A thermoelectric cooler, 40 × 40, gives off 65 W at its hot face. The sink on top of it must stay at or under 70 °C in a 25 °C room, with 2 l/s of air from a small fan.

Datum: centre of the hot face; air flows along x. A sheet duct, 54 wide inside, encloses the air path up to 39.5 above the face. Beside the duct four M3 screws at x -24 and 20, y ±33.5 fasten two thermal cut-outs and the duct's feet to the sink. Four M3 screws on a 64 square press the sink on the cooler with 1.2 kN in all. The footprint may be 80 × 80. Annual quantity: 150.

65 W and a rise of 45 K ask for 0.69 K/W or better. Fourteen fins at 4 mm pitch, 33 high and 76 long, would give 14 × 2 × 33 × 76 = 0.07 m². At 2 l/s that is not enough. Their 13 gaps have 0.068 m² of wall and floor, which at about 33 W/m²K and a fin efficiency of 0.87 pass 2.0 W/K to the air, and the air carries off 2.4 W/K. So that sink would have 1 / (2.4 × (1 - e^(-2.0/2.4))) = 0.74 K/W and reach 73 °C, 3 K too much, before the base adds its share.

So there are 18 fins at 3 mm pitch. Their 17 gaps have 0.088 m², which at about 45 W/m²K and a fin efficiency of 0.84 pass about 3.3 W/K: 1 / (2.4 × (1 - e^(-3.3/2.4))) = 0.56 K/W, or 61 °C, which leaves 9 K for the base. It needs a test, which must also show that the fan still moves 2 l/s through the narrower gaps.

The fins are 0.8 mm thick. Gaps of 2.2 mm and 33 deep are fifteen to one, which suits skiving: the fins are cut up from the solid block, so no joint resists the heat and no die is needed. 6063-T6 conducts well. Together the fins are 51.8 wide and 39 high with the base, and nearly fill the duct: 1.1 is left at each side and 0.5 over the tips.

The base is 76 × 76 × 6. Beside the fins it leaves flat lands of 12.1 mm for the M3 threads and the clamping screws. The clamp bends it little: at the middle, 600 N a side with a lever of 32 - 10 = 22 mm on 76 × 6²/6 mm³ is 29 MPa.

The model, in OpenSCAD:

```openscad
// Heat sink.

$fn = 96;
eps = 0.01;

BOTH = [1, -1];
CLEAR_M3 = 3.4;

function corners(x, y) = [for (i = BOTH, j = BOTH) [i * x / 2, j * y / 2]];

// skived
SINK_W = 76;
SINK_BASE = 6;
FIN_H = 33;
FIN_T = 0.8;
FIN_PITCH = 3;
FINS = 18;

SINK_SCREWS = corners(64, 64);
LAND_Y = 33.5;

// on the lands beside the fins
SINK_SENSORS = [for (j = BOTH) [-24, -j * LAND_Y]];
DUCT_SCREWS = [for (j = BOTH) [20, -j * LAND_Y]];

// Holes through the base
module drill(places, d) {
    for (place = places)
        translate([place[0], place[1], -eps])
            cylinder(d = d, h = SINK_BASE + 2 * eps);
}

module sink() {
    difference() {
        union() {
            translate([-SINK_W / 2, -SINK_W / 2, 0])
                cube([SINK_W, SINK_W, SINK_BASE]);
            for (i = [0 : FINS - 1])
                translate([-SINK_W / 2, (i - (FINS - 1) / 2) * FIN_PITCH - FIN_T / 2, 0])
                    cube([SINK_W, FIN_T, SINK_BASE + FIN_H]);
        }
        drill(SINK_SCREWS, CLEAR_M3);
        drill(concat(SINK_SENSORS, DUCT_SCREWS), 3);  // M3
    }
}

sink();
```
